Equipment boxes are screwed to a lifter frame whose 50 mm square tubes, with 2.5 mm walls, hold a vacuum. Each screw needs a threaded insert, welded into a 14 mm hole in the tube's front wall, that doesn't leak. The screw is an M6 x 12 and passes a 3 mm bracket, which must lie flat on the tube over the insert. Two such screws carry a box of a few kilograms through knocks and turning. With eight per lifter, the yearly need is 2,400.

A 2.5 mm wall holds only two or three threads of M6, and a through hole would let air in along them. So I use a blind boss of S235, which welds easily, turned from bar to 13.8 mm diameter and 18 mm length.

The screw reaches 9 mm into it. The thread is 11 mm deep and the drill goes to 14, which leaves 4 mm of solid steel between screw and vacuum. Tapping waits until after welding, so heat can't spoil the thread.

The outer end has a 2 mm chamfer. With the end flush in the wall it forms a groove for the seam, which can then be dressed level, and the bracket lies flat.

CAD program (OpenSCAD, mm):

```openscad
// Screw boss.

$fn = 96;

SCREW_BOSS_D = 14;
SCREW_BOSS_L = 18;
SCREW_BOSS_TAP = 11;  // blind, to keep the reservoir tight
BOSS_PLAY = 0.2;
WELD_CHAMFER = 2;  // the seam is dressed flush under the brackets
eps = 0.01;

module rod(d, z0, z1) {
    translate([0, 0, min(z0, z1)])
        cylinder(d = d, h = abs(z1 - z0));
}

difference() {
    union() {
        rod(SCREW_BOSS_D - BOSS_PLAY, -SCREW_BOSS_L, -WELD_CHAMFER);
        translate([0, 0, -WELD_CHAMFER])
            cylinder(d1 = SCREW_BOSS_D - BOSS_PLAY,
                     d2 = SCREW_BOSS_D - BOSS_PLAY - 2 * WELD_CHAMFER,
                     h = WELD_CHAMFER);
    }
    rod(6, eps, -SCREW_BOSS_TAP);
    rod(5, eps, -SCREW_BOSS_TAP - 3);
}
```
